- Compound gear, the first reduction after a servo's motor; turns freely on a fixed 1.5 mm steel pin.
- Datum: the pin's axis, z 0 on the 3.6 mm boss that it stands on. The deck around the boss is at z −0.3 mm.
- Driven by a 9-tooth pinion, module 0.3, shift +0.4, axis 9.0 mm away, z −0.9 to 1.6 mm.
- Drives a 50-tooth wheel, module 0.3, shift −0.4, axis 9.0 mm away on the same side, z 1.4 to 2.8 mm.
- Another gear on the same pin rests on its top at z 3.2 mm.
- 0.009 N m at stall for seconds, a third of that lasting; 3,350 rpm.
- Greased, in air of changing humidity.
- 200,000 a year.

The two neighbours set the teeth: a 51-tooth wheel below and a 10-tooth pinion above, both at module 0.3. The wheel is 1.0 mm thick, which leaves 0.4 mm under the gear that it drives.

I mould it in PA6. Nylon grows in room air and would use up the fine backlash, so the wheel is made 0.5% small, 15.58 mm across, and conditioned to size before it is fitted.

The bore has 0.04 mm of play on the pin. Three gates feed the underside, each in a well 0.3 mm deep, so that their stubs cannot touch the deck 0.3 mm below.

At stall the pinion's teeth carry 0.009 / 0.0015 = 6 N on module 0.3. That is close to what damp nylon bears, so it needs a stall test.

CAD program (CadQuery, mm):

```python
"""First gear."""

import math
import cadquery as cq

ROOT_R = 0.3  # inside corners of the mouldings
PIN_PLAY = 0.04
STAGE_1 = dict(module=0.3, pinion=9, wheel=51, shift=0.4, addendum=1.0, thinning=0.0, backlash=0.15, face=1.0)  # no finer than the finest hob
STAGE_2 = dict(module=0.3, pinion=10, wheel=50, shift=0.4, addendum=1.0, thinning=0.0, backlash=0.15, face=1.4)
NYLON_SWELL = 0.005  # gear 1's wheel is moulded this much under size, and grows to its module as it is conditioned before assembly
PRESSURE_ANGLE = 20
TIP_ROOM, ROOT_ROUND = 0.25, 0.55  # in modules
FACE_1, FACE_2 = (stage["face"] for stage in (STAGE_1, STAGE_2))
DECK_TOP = 21.6
END_PLAY, WHEEL_GAP = 0.3, 0.4  # of each stack of gears, and between wheels that overlap
GEAR_1_Z = DECK_TOP + END_PLAY
GEAR_2_Z = GEAR_1_Z + FACE_1 + WHEEL_GAP
GEAR_3_Z = GEAR_2_Z + FACE_2 + WHEEL_GAP
GEAR_1_H = GEAR_3_Z - GEAR_1_Z
PIN_D = 1.5
GEAR_BORE = PIN_D + PIN_PLAY
GATES, WELL_D, WELL_FLOOR_D = 3, 1.8, 1.4  # wells under gears 1 and 2 keep the stubs of their pin gates out of the running gaps
GEAR_1_GATE_R = 3.6
GEAR_1_WELL = 0.3


def polar(r, angle):
    return r * math.cos(angle), r * math.sin(angle)


def teeth(z, module, count, shift, addendum, dedendum, thinning, first):
    """An involute spur gear's outline with fully rounded roots; one tooth points toward the angle first."""
    alpha = math.radians(PRESSURE_ANGLE)
    pitch_r = module * count / 2
    base_r, tip_r, root_r = pitch_r * math.cos(alpha), pitch_r + module * (addendum + shift), pitch_r - module * (dedendum - shift)
    at_base = (math.pi / 2 + 2 * shift * math.tan(alpha) - thinning) / count + math.tan(alpha) - alpha
    rolls = [math.sqrt(max(r * r / base_r**2 - 1, 0)) for r in (root_r + ROOT_ROUND * module, tip_r)]
    flank = [(base_r * math.hypot(1, t), at_base - t + math.atan(t)) for t in (rolls[0] + (rolls[1] - rolls[0]) * k for k in (0, 0.4, 0.7, 1))]
    step = 2 * math.pi / count
    start = math.radians(first)
    outline = cq.Workplane("XY", origin=(0, 0, z)).moveTo(*polar(flank[0][0], start - flank[0][1]))
    for k in range(count):
        mid = start + k * step
        rise, fall = [polar(r, mid - a) for r, a in flank], [polar(r, mid + a) for r, a in flank[::-1]]
        outline = (
            outline.spline(rise[1:], includeCurrent=True)
            .threePointArc(polar(tip_r, mid), fall[0])
            .spline(fall[1:], includeCurrent=True)
            .threePointArc(polar(root_r, mid + step / 2), polar(flank[0][0], mid + step - flank[0][1]))
        )
    return outline.close()


def pinion(z, stage, toward):
    """A stage's pinion, with a tooth toward its wheel."""
    return teeth(z, stage["module"], stage["pinion"], stage["shift"], stage["addendum"], 1 + TIP_ROOM, stage["thinning"], toward)


def wheel(z, stage, toward):
    """A stage's wheel, with a gap toward its pinion."""
    return teeth(
        z, stage["module"], stage["wheel"], -stage["shift"], 1, stage["addendum"] + TIP_ROOM,
        stage["backlash"] - stage["thinning"], toward + 180 / stage["wheel"],
    )


well = (
    cq.Workplane(obj=cq.Solid.makeCone(WELL_D / 2, WELL_FLOOR_D / 2, GEAR_1_WELL))
    .faces(">Z")
    .edges()
    .fillet(ROOT_R)
    .val()
)
wells = cq.Workplane("XY").polarArray(GEAR_1_GATE_R, 0, 360, GATES).eachpoint(lambda loc: well.moved(loc))

gear = (
    wheel(0, dict(STAGE_1, module=STAGE_1["module"] * (1 - NYLON_SWELL)), 180)
    .extrude(FACE_1)
    .union(pinion(FACE_1, STAGE_2, 180).extrude(GEAR_1_H - FACE_1))
    .faces(">Z")
    .workplane(origin=(0, 0, 0))
    .hole(GEAR_BORE)
    .cut(wells)
)

result = gear
```
